- Purpose: to hold a live brass brush guide in an earthed aluminium motor bracket, insulated for 75 V and square to the commutator.
- Heights count outward from the motor's axis.
- Guide: 10 mm round, with an 11 mm head from 18.5 to 24.5 mm. A groove 1.3 mm wide and 9.2 mm at its root lies at 17 mm. The head is knurled. The brush slides in a 2.65 x 7.15 mm slot through the guide, whose long side points to the bracket's recess.
- A wire clip on the guide reaches up to 14.4 mm and must stay free.
- Bracket: 13 mm hole through a wall from 21.2 to 24.5 mm, with a 15 mm spot face at 24.5 mm. The wall's inside is curved, and starts at 20.2 mm at two sides of the hole. A 2.5 mm recess at the same level, 7.5 mm from the hole's centre, is there to set the angle.
- The guide's cap has a 10.6 mm head, starting at 25 mm.
- Carbon dust settles inside the bracket.
- 20,000 a year.

At 20,000 a year it pays to mould the insulation straight onto the brass. Flame-retardant PBT-GF30 flows into the guide's groove, which locks the two together lengthwise, and into the knurl on its head, which keeps the guide from turning, and no fit between them needs machining.

The body is 12.85 mm across. That leaves 0.075 mm a side in the bracket's hole for a film of epoxy. About 0.9 mm of plastic lies round the guide's head, ample for 75 V.

Carbon dust conducts, so distance along the surface matters more than thickness. The sleeve therefore reaches inward to 15.5 mm, 5.7 mm beyond the bracket's wall, or 4.7 mm at the sides where the wall curves inward, and still stays 1 mm clear of the clip.

A 14.5 mm head, 1 mm thick, rests on the spot face and sets the depth. A 2.3 mm lug at its edge drops into the recess and keeps the brush square. The head's rim surrounds the lower part of the cap's head with 0.2 mm of clearance.

The model, in FreeCAD:

```python
"""Brush sleeve. Moulded over the guide's knurled head and into its groove."""

import math

import FreeCAD as App
import Part
from FreeCAD import Vector

CHAMFER = 0.3
MOULD_R = 0.4  # inside corners of the mouldings
GUIDE_D = 10
GUIDE_HEAD_D = 11
GUIDE_TIP = 10
GUIDE_SHOULDER = 18.5
GUIDE_TOP = 24.5
GROOVE_ROOT = 9.2
ANCHOR_GROOVE = (17, 1.3)  # the sleeve's melt fills it
SLEEVE_D = 13
SLEEVE_PLAY = 0.15  # filled with epoxy
SLEEVE_LUG = (2.5, 7.5)  # hole and its distance: keeps the brush square to the bars, as the mould holds the guide on a pin in its slot
SLEEVE_TIP = 15.5
SLEEVE_HEAD_D = 14.5
SLEEVE_SEAT = 24.5
SLEEVE_TOP = 25.5
PIN_PLAY = 0.2


def half_section(points, rounded=(), radius=MOULD_R):
    """A face of (radius, z) corners, to be revolved about z; the corners counted in rounded get the radius."""
    corners = [Vector(r, 0, z) for r, z in points]
    ends, edges = [], []
    for k, corner in enumerate(corners):
        if k not in rounded:
            ends.append((corner, corner))
            continue
        back = (corners[k - 1] - corner).normalize()
        ahead = (corners[(k + 1) % len(corners)] - corner).normalize()
        half = back.getAngle(ahead) / 2
        inward = (back + ahead).normalize()
        setback = radius / math.tan(half)
        start, end = corner + back * setback, corner + ahead * setback
        middle = corner + inward * (radius / math.sin(half) - radius)
        ends.append((start, end))
        edges.append(Part.Arc(start, middle, end).toShape())
    for k in range(len(ends)):
        edges.append(Part.LineSegment(ends[k - 1][1], ends[k][0]).toShape())
    return Part.Face(Part.Wire(Part.sortEdges(edges)[0]))


def guide_outline(*grooves):
    """Corners (radius, z) of the guide's outside, from its tip, with these grooves."""
    body, head, root = GUIDE_D / 2, GUIDE_HEAD_D / 2, GROOVE_ROOT / 2
    notches = [corner for z, wide in grooves for corner in ((body, z - wide / 2), (root, z - wide / 2), (root, z + wide / 2), (body, z + wide / 2))]
    return [(0, GUIDE_TIP), (body - CHAMFER, GUIDE_TIP), (body, GUIDE_TIP + CHAMFER), *notches, (body, GUIDE_SHOULDER), (head, GUIDE_SHOULDER), (head, GUIDE_TOP)]


def guide_room():
    """What the guide takes up in the sleeve's mould."""
    section = half_section([*guide_outline(ANCHOR_GROOVE), (0, GUIDE_TOP)])
    return section.revolve(Vector(0, 0, 0), Vector(0, 0, 1), 360)


outside, neck, head = (SLEEVE_D - SLEEVE_PLAY) / 2, GUIDE_D / 2 + 1.2, GUIDE_HEAD_D / 2
section = half_section([(0, SLEEVE_TIP), (neck - 0.1, SLEEVE_TIP), (neck, GUIDE_SHOULDER - 1.5), (outside, GUIDE_SHOULDER - 0.3), (outside, SLEEVE_SEAT),
                        (SLEEVE_HEAD_D / 2, SLEEVE_SEAT), (SLEEVE_HEAD_D / 2 - 0.05, SLEEVE_TOP), (head + 0.05, SLEEVE_TOP), (head, GUIDE_TOP),
                        (0, GUIDE_TOP)], rounded=(2,))
sleeve = section.revolve(Vector(0, 0, 0), Vector(0, 0, 1), 360)
lug = Part.makeCylinder((SLEEVE_LUG[0] - PIN_PLAY) / 2, SLEEVE_TOP - SLEEVE_SEAT, Vector(0, SLEEVE_LUG[1], SLEEVE_SEAT))
sleeve = sleeve.fuse(lug).removeSplitter()
sleeve = sleeve.cut(guide_room()).removeSplitter()

result = sleeve
Part.show(result)
```
